The front of a walking robot's foot is a bare metal plate with a bearing post behind it. It needs a toe cap that looks finished and takes scuffs from door frames and chair legs.

Datum: the plate's top face, directly under the ankle; forward is toward the toe.

- The plate ends 150 mm forward, where it is 75 mm wide with 10 mm corner radii. It widens steadily to 93 mm at 10 mm forward. The cap must not overhang it.
- The post's front face is 40 mm forward.
- The shin leans forward over the foot by 30°. Keep below 65 mm.
- Three 3.4 mm holes come up through the plate: one on the centreline 132 mm forward, and two at ±31 mm, 62 mm forward. 3 mm of plate lies under each screw head. The heads sit in 6.5 mm counterbores, and an 8 mm rubber sole, glued under the plate after the cap is fitted, covers them.
- The cap must come off for repair without damage to its paint.
- Both feet take the same part; 200 a year.

A toe cap with no load but knocks can be a thin shell. At 200 a year, sintering it in PA12 avoids a mould, and paint gives the finish.

The shell has flat facets and walls of about 2 mm. It rises from 12 mm at the toe to 55 mm at its rear, 10 mm under the limit for the shin. It stops 44 mm forward, 4 mm short of the post, and is open there. Its sides stand 0.5 to 2.4 mm inside the plate's edges, and its toe corners are trimmed to the plate's, so nothing overhangs. The hollow's own toe corners are rounded to 8 mm, which leaves 2 mm of wall: the trim would break into square ones and open a slit 1.2 mm wide and 9 mm high at each toe corner. A round channel runs down the instep.

Three 9 mm bosses stand over the plate's holes, with 2.3 mm pilot holes 9 mm deep. A 2.9 × 9.5 mm tapping screw passes 3 mm of plate and bites 6.5 mm, so no inserts are needed and no screw shows from above.

At the toe's foot, a notch 10 mm wide and 0.8 mm deep takes a blade to prise the cap off without marking the visible paint. The screws must come out first, and the sole covers them. It needs three 6.5 mm holes, in line with the plate's, before it is glued on; without them it must be peeled off for each repair. The model draws only the cap, so it doesn't have the sole or these holes.

CAD program (CadQuery, mm):

```python
"""Foot cover. The origin is on the ground under the ankle, and the toe points toward -y; the plate's top face, the brief's datum, is z = 15."""

import cadquery as cq

WALL = 2
PILOT_HOLE = 2.3
FOOT_COVER = [(-150, 37, 25, 19, 27), (-128, 38, 31, 19.5, 38), (-58, 41, 34, 23, 70), (-44, 42, 35, 24, 70)]
SOLE_T, FOOT_T = 8, 7
FOOT = [(-37.5, -150), (37.5, -150), (46.5, -10), (-46.5, -10)]
TOE_RADIUS = 10
TOE_SCREWS = [(0, -132), (31, -62), (-31, -62)]

floor = SOLE_T + FOOT_T


def body(rows, wall):
    """A faceted loft through the rows (y, half width, side height, half top width, top height), a wall inside them."""
    sections = []
    for y, w, side, t, top in rows:
        right = [
            (w - wall, y, floor - wall),
            (w - wall, y, side - wall / 2),
            (t - wall / 2, y, top - 1.2 * wall),
        ]
        left = [(-x, v, z) for x, v, z in reversed(right)]
        sections.append(cq.Wire.makePolygon([cq.Vector(*p) for p in right + left], close=True))
    return cq.Workplane(obj=cq.Solid.makeLoft(sections, True))


def channel(wall):
    """Runs down the instep."""
    (y0, *_, z0), (y1, *_, z1) = FOOT_COVER[1:3]
    plane = cq.Plane(origin=(0, y0 - 30, z0 + 9), xDir=(1, 0, 0), normal=(0, y1 - y0, z1 - z0 - 3))
    return cq.Workplane(plane).circle(21 + wall).extrude(150)


def foot(wall):
    """The front of the foot's outline, a wall inside it, with rounded toe corners."""
    corners = [(x - wall if x > 0 else x + wall, y + wall) for x, y in FOOT]
    return (
        cq.Workplane("XY")
        .polyline(corners)
        .close()
        .extrude(80)
        .edges("|Z")
        .edges("<Y")
        .fillet(TOE_RADIUS - wall)
    )


def posts(diameter, length):
    return (
        cq.Workplane("XY", origin=(0, 0, floor))
        .pushPoints(TOE_SCREWS)
        .circle(diameter / 2)
        .extrude(length)
    )


room_rows = [
    (FOOT_COVER[0][0] + WALL, *FOOT_COVER[0][1:]),
    *FOOT_COVER[1:-1],
    (FOOT_COVER[-1][0] + 1, *FOOT_COVER[-1][1:]),
]
room = (
    body(room_rows, WALL)
    .cut(channel(WALL))
    .cut(posts(9, 70))
    .intersect(foot(WALL))  # rounds the hollow's toe corners, a wall inside the plate's
)

# a notch to prise it off
notch = (
    cq.Workplane("XZ", origin=(0, FOOT_COVER[0][0] + 0.8, floor + 1.5))
    .rect(10, 7)
    .extrude(1.8)
    .edges("|Y")
    .fillet(1.5)
)

result = (
    body(FOOT_COVER, 0)
    .cut(channel(0))
    .cut(room)
    .intersect(foot(0))
    .cut(posts(PILOT_HOLE, 9))
    .cut(notch)
)
```
